- Joins a drone's lid to its hinge pin. The lid swings to 108 degrees on two cords; at 110 the hinge itself must stop it.
- Datum: the pin's axis with the lid shut; forward is towards the lid.
- Pin: a slotted spring pin ISO 8752 of 2.5 mm, fixed in a fork whose prongs stand 18.6 mm apart and end 20.5 mm in front of the pin. Behind the pin a bridge joins them; its front edge is 3.7 mm back, and its top 2.3 mm above the axis.
- Lid ring: flat underside 2.7 mm above the axis, with M3 threads 25.5 mm in front and 15 mm to each side.
- Body: its flat rim lies 2.7 mm below the axis and ends 10.2 mm in front of it; from there the body falls away. A raised frame begins 30.5 mm in front.
- The dome leaves a notch 40 mm wide.
- Load: about half of a 45 N seal, upwards. Rain.
- The crew must reach the lid's screws with the lid open. 100 a year.

There are 5.4 mm between rim and ring, so a flat 5 mm plate fits with 0.4 mm of play below. I laser-cut it from 6061-T6 and drill it in a jig; it stays bare, since 6061 stands rain.

The plan is a T. The stem is 18 mm wide, which leaves 0.3 mm each side in the fork. The crossbar is 39 x 9 mm and lies between the prongs and the raised frame with 0.5 mm to each. Its two screws are countersunk from below: the cones centre the lid, and the heads face the crew once it is open.

The eye is 2.6 mm, which is free on a solid 2.5 mm pin but not on the slotted one: that is 2.8 to 2.9 mm before it is driven in, opens again between the prongs and grips the eye. A 3 mm eye would clear it, but its play of up to 0.25 mm, 3.4 mm from the stop, would let the lid go 4 degrees too far. So I ask the pin's designer for a solid stainless pin of 2.5 mm, held in the prongs with retaining compound that is kept out of the eye. The stem ends 2.4 mm behind the pin. At 110 degrees its top face leans on the bridge's edge. So the stop needs no extra piece.

With a sharp upper edge the tail would swing on a radius of 3.6 mm, only 0.1 mm inside the bridge at 3.7. The eye's play takes 0.05 mm of that, and the scatter of two laser-cut edges can take the rest, so the corner could jam on the bridge. I therefore file a 0.5 mm chamfer on that edge, on the face without the countersinks. The tail swings on 3.3 mm and clears the bridge by 0.4 mm. The chamfer doesn't touch the stop, since the stem meets the bridge 3.4 mm to the lid's side of the pin.

CAD program (build123d, mm):

```python
"""Hinge arm. Its two countersunk screws centre the lid, and face the crew when it is open.

Here y counts from the drone's centre, and the lid lies towards -y; z = 0 is the arm's underside. The pin's axis is at y = 164, z = 2.3.
"""

from build123d import *

RIM_Z = 50
HINGE_Y, HINGE_REACH, HINGE_T, HINGE_PLAY = 164, 30, 5, 0.4  # the reach runs from the pin's axis to the crossbar's far edge
HINGE_ARM_W = 18
HINGE_TAIL, HINGE_TAIL_CHAMFER = 2.4, 0.5  # the chamfer lets the tail swing clear of the fork's bridge
HINGE_EYE = 2.6  # free on a solid pin of 2.5
HINGE_BAR_W, HINGE_BAR_PLAY = 9, 0.5  # the arm ends in a crossbar, which is screwed under the lid's ring
HINGE_BODY_SCREWS, HINGE_LID_SCREWS = (27, 16), (30, HINGE_REACH - HINGE_BAR_W / 2)  # pitch, and how far before the pin
HINGE_Z = RIM_Z + (HINGE_T + HINGE_PLAY) / 2
CLEAR = {2: 2.4, 2.5: 2.9, 3: 3.4, 4: 4.3}  # clearance holes for screws


def facing(at, way, x_dir=None):
    """A place whose z axis points that way."""
    return Location(Plane(Vector(at), x_dir=x_dir, z_dir=Vector(way)))


HINGE_BODY_HOLES, HINGE_LID_HOLES = ([(side * pitch / 2, HINGE_Y - before) for side in (-1, 1)] for pitch, before in (HINGE_BODY_SCREWS, HINGE_LID_SCREWS))


def drills(holes):
    return [place * Pos(0, 0, -depth) * Solid.make_cylinder(d / 2, depth + 1) for place, d, depth in holes]


HINGE_ARM_BORE = facing((HINGE_ARM_W / 2, HINGE_Y, HINGE_Z - RIM_Z - HINGE_PLAY), (1, 0, 0))
HINGE_ARM_SINKS = [facing((x, y, 0), (0, 0, -1)) for x, y in HINGE_LID_HOLES]
COUNTERSINK = 6.8  # ISO 10642 M3

pitch, before = HINGE_LID_SCREWS
with BuildPart() as arm:
    with BuildSketch() as plan:
        with Locations((0, HINGE_Y - before)):
            SlotCenterToCenter(pitch, HINGE_BAR_W)
            Rectangle(HINGE_ARM_W, before + HINGE_TAIL, align=(Align.CENTER, Align.MIN))
        fillet([v for v in plan.vertices() if abs(abs(v.X) - HINGE_ARM_W / 2) < 1e-3 and v.Y < HINGE_Y], HINGE_BAR_PLAY)
    extrude(amount=HINGE_T)
    chamfer(arm.edges().group_by(Axis.Z)[-1].sort_by(Axis.Y)[-1], HINGE_TAIL_CHAMFER)  # the tail's upper edge
    with Locations(*HINGE_ARM_SINKS):
        CounterSinkHole(CLEAR[3] / 2, COUNTERSINK / 2, counter_sink_angle=90)
    add(drills([(HINGE_ARM_BORE, HINGE_EYE, HINGE_ARM_W + 1)]), mode=Mode.SUBTRACT)

result = arm.part
```
